Hold a ball bearing in its housing against a thrust of 490 N that tries to push it out to the rear, inside a servo motor.

Zero is the bearing's rear face. The bearing is 80 mm outside, and its outer ring is 68.8 mm inside; the seal and inner ring within that must stay free. The housing's end face lies 0.2 mm ahead of zero, so that the ring and not the housing is clamped. It has four M4 threads on a 106 mm circle, 90° apart, on bosses about 10 mm wide. Button-head screws, 2.2 mm high, are foreseen. The resin round the winding begins 6.5 mm behind zero, and a 49 mm shaft collar turns in the middle. The place is dry and reaches about 100 °C. We need 5,000 a year.

A flat plate does this, and one stroke of a blanking die makes it. The material is DC01 sheet, 2.5 mm thick, tumbled and zinc plated. With the screw heads it takes 4.7 mm of the 6.5, which leaves 1.8 mm to the resin.

The bore is 71 mm. The plate then covers the outer ring by 4.5 mm and stays clear of the seal. The body is a 94 mm disc, and four ears 15 mm wide reach out to the screws. Ears save the steel and weight of a full ring of that size. They join the disc with 4 mm radii, because that is where they bend.

Thrust puts about 490 / 4 = 123 N on each screw. Tightening also bends the ears over the 0.2 mm step, which keeps the ring clamped; soft sheet takes that without cracking.

The model, in CadQuery:

```python
"""Bearing retainer."""

import cadquery as cq

CLEARANCE = {2.5: 2.7, 3: 3.4, 4: 4.5, 6: 6.6, 8: 9}
FRONT_BEARING = (40, 80, 18)
RING_LAND = 4.5  # how far a shoulder covers an outer ring
RETAINER_T, RETAINER_D, RETAINER_CIRCLE, RETAINER_EAR = 2.5, 94, 106, 15

# drawn with the ears along x and y, then turned to 45 degrees
retainer = cq.Workplane("XY").circle(RETAINER_D / 2).extrude(RETAINER_T)
for angle in (0, 90):
    retainer = retainer.union(
        cq.Workplane("XY")
        .slot2D(RETAINER_CIRCLE + RETAINER_EAR, RETAINER_EAR, angle)
        .extrude(RETAINER_T)
    )

retainer = (
    retainer.edges("|Z")
    .filter(lambda e: e.Center().Length < RETAINER_CIRCLE / 2)  # ear roots
    .fillet(4)
    .faces(">Z")
    .workplane(origin=(0, 0, 0))
    .hole(FRONT_BEARING[1] - 2 * RING_LAND)
    .polarArray(RETAINER_CIRCLE / 2, 0, 360, 4)
    .hole(CLEARANCE[4])
    .rotate((0, 0, 0), (0, 0, 1), 45)
)

result = retainer
```
